This is the lower of two flat plates, 30 mm apart, that form the hub of a six-rotor drone; the origin is its centre and x runs along the two fixed arms. It meets a centre ring (bore 18, four M3 on radius 12.5 at 45°), clamps at x = ±63 and ±103 (M3 at y = ±16, keys 14 × 5), four folding arms on 5 mm sleeves at radius 55, 60° off x, with two flush lock bushes each (shank 8, flange 10.5 × 0.8) 23 from the pivot, along the arm and parallel to x, 0.1 toward its stops, clip bolts M3 at 91 and 105 along each arm, 17.5 beside it toward y, posts M3 at (±62, ±32.1), tabs 9 × 2 at (±20, 104) and a 12 mm grommet at (0, −62). Leg lugs are bolted up under the clamps, and batteries, box and gimbal, about 2.5 kg, hang from the four posts. Pivots push 173 N and locks 130 N in its plane, each post pulls down with 18 N in a 3 g landing, cooling air must rise through it, and 100 a year are needed.

The large loads lie in the plate's plane, so a thin flat sheet does. In 2 mm phenolic laminate a pivot presses 173 / (5 × 2) = 17 MPa on its hole. The leg lugs only squeeze the sheet against the clamps. A post pulls across it 13 mm out from the nearest clamp: on a strip 20 wide that bends it to 18 × 13 / (20 × 2² / 6) = 18 MPa, well under the 100 MPa or so that the laminate bears. Routing cuts every hole and slot in one set-up with no tool to pay for, which suits 100 a year.

The outline is an octagon 222 by 216, just large enough to carry the outer clamps and clip bolts, with corners rounded to 6. Each lock bush gets an 8.1 mm hole and a counterbore 10.6 wide and 0.8 deep from above. The flange then lies flush, so an arm can swing across it, and 1.2 mm of laminate remains below.

The slots for the tabs have round ends beyond the 9 mm, since a cutter can't leave square corners. Between the load paths the sheet is opened by windows with 4 mm corners: they save mass and let the air up. What stays is a web from the centre ring to each arm.

The model, in CadQuery:

```python
"""Lower plate; origin at the centre of its underside."""

import math
import cadquery as cq

PLATE = 2
CLEAR = {2.2: 2.5, 2.5: 2.9, 3: 3.4, 4: 4.5, 6: 6.4}  # clearance holes by thread
BOND, SLIP = 0.1, 0.05  # play of a glued seat, and of a pilot or key
TAB = 10
TAB_PLAY = 0.1
TUBE = 25
HUB_X, HUB_Y, HUB_SIDE, HUB_NOSE, HUB_CORNER = 111, 108, 35, 45, 6
ARM_ANGLES = [60 * k for k in range(6)]
FOLDING = {1: 1, 2: -1, 4: 1, 5: -1}  # arm: the side on which its clip has its back
FOLD = 60
RING_BORE = 18
RING_HOLES = 12.5
CLAMP_AT = (63, 103)
CLAMP_BOLT = 16
CLAMP_KEY = (14, 5)
PIVOT_R = 55
PIVOT_D = 5
LOCK_AT = 23
LOCK_BUSH, LOCK_FLANGE, LOCK_OFFSET = 8, (10.5, 0.8), 0.1  # each lock bush lies this far toward the arm's stop, so that the tapered button in the arm bears on one flank of it
SPACER_D = 6
STOP_POST = (62, PIVOT_R * math.sin(math.radians(FOLD)) - TUBE / 2 - SPACER_D / 2)
CLIP_R = 98
CLIP_BOLT = (7, 17.5)
GROMMET_HOLE = 12
GIMBAL_LEAD_Y = -62
WINDOW_R, SIDE_WINDOW, ARM_WINDOW = 4, [(70, 30), (101, 30), (64, 73), (64, 42)], (26, 22)  # they save weight and let cooling air up
SPOKE_WINDOW, NOSE_WINDOW = [(19, 5), (42, 18)], [(73, 22), (99, 22)]  # halves of the lower plate's other windows
TAIL_WINDOW = [(52, 12), *NOSE_WINDOW]
SOCKET_Y = 103
SOCKET_TAB = 20


def turn(point, angle):
    c, s = math.cos(math.radians(angle)), math.sin(math.radians(angle))
    return point[0] * c - point[1] * s, point[0] * s + point[1] * c


def four(x, y):
    return [(x, y), (-x, y), (-x, -y), (x, -y)]


def circle_of_four(radius):
    return [turn((radius, 0), 45 + 90 * k) for k in range(4)]


def outline(points, radius):
    """A polygon with rounded corners, as thick as the plate."""
    return cq.Workplane("XY").polyline(points).close().extrude(PLATE).edges("|Z").fillet(radius)


def mirrored(side):
    """A whole polygon from its points on one side of the x axis."""
    return side + [(x, -y) for x, y in side[::-1]]


CLAMP_BOLTS = [p for x in CLAMP_AT for p in four(x, CLAMP_BOLT)]
CLIP_HOLES = [(side * CLIP_BOLT[0], CLIP_BOLT[1]) for side in (-1, 1)]
CLIP_BOLTS = [turn((CLIP_R + x, side * y), ARM_ANGLES[k]) for k, side in FOLDING.items() for x, y in CLIP_HOLES]
PIVOTS = [turn((PIVOT_R, 0), ARM_ANGLES[k]) for k in FOLDING]
LOCK_HOLES = []
for (x, y), (k, side) in zip(PIVOTS, FOLDING.items()):
    for fold, way in ((0, 1), (FOLD, -1)):
        dx, dy = turn((LOCK_AT, side * way * LOCK_OFFSET), ARM_ANGLES[k] - side * fold)
        LOCK_HOLES.append((x + dx, y + dy))
STOP_POSTS = [(math.copysign(STOP_POST[0], x), math.copysign(STOP_POST[1], y)) for x, y in PIVOTS]

corners = [(HUB_X, HUB_SIDE), (HUB_NOSE, HUB_Y), (-HUB_NOSE, HUB_Y), (-HUB_X, HUB_SIDE)]
plate = outline(corners + [(-x, -y) for x, y in corners], HUB_CORNER)

# windows
arm_x = sum(CLAMP_AT) / 2
windows = [[(side * arm_x + x, y) for x, y in four(ARM_WINDOW[0] / 2, ARM_WINDOW[1] / 2)] for side in (-1, 1)]
windows += [[(i * x, j * y) for x, y in SIDE_WINDOW] for i, j in four(1, 1)]
windows += [[turn(p, 30 + angle) for p in mirrored(SPOKE_WINDOW)] for angle in ARM_ANGLES]
for window, angle in ((NOSE_WINDOW, -90), (TAIL_WINDOW, 90)):
    windows.append([turn(p, angle) for p in mirrored(window)])
for window in windows:
    plate = plate.cut(outline(window, WINDOW_R))

# holes, key slots and tab slots
plate = (
    plate.faces(">Z")
    .workplane(origin=(0, 0, PLATE))
    .pushPoints([(0, 0)])
    .hole(RING_BORE)
    .pushPoints(CLAMP_BOLTS + CLIP_BOLTS + STOP_POSTS + circle_of_four(RING_HOLES))
    .hole(CLEAR[3])
    .pushPoints(PIVOTS)
    .hole(PIVOT_D)
    .pushPoints([(0, GIMBAL_LEAD_Y)])
    .hole(GROMMET_HOLE)
    .pushPoints([(side * x, 0) for side in (-1, 1) for x in CLAMP_AT])
    .slot2D(CLAMP_KEY[0] + SLIP, CLAMP_KEY[1] + SLIP, 90)
    .cutThruAll()
    .pushPoints([(x, SOCKET_Y + PLATE / 2) for x in (-SOCKET_TAB, SOCKET_TAB)])
    .slot2D(TAB - 1 + PLATE + TAB_PLAY, PLATE + TAB_PLAY)
    .cutThruAll()
)

# a lock bush for each arm spread, one for it folded
result = (
    plate.faces(">Z")
    .workplane(origin=(0, 0, PLATE))
    .pushPoints(LOCK_HOLES)
    .cboreHole(LOCK_BUSH + BOND, LOCK_FLANGE[0] + BOND, LOCK_FLANGE[1])
)
```
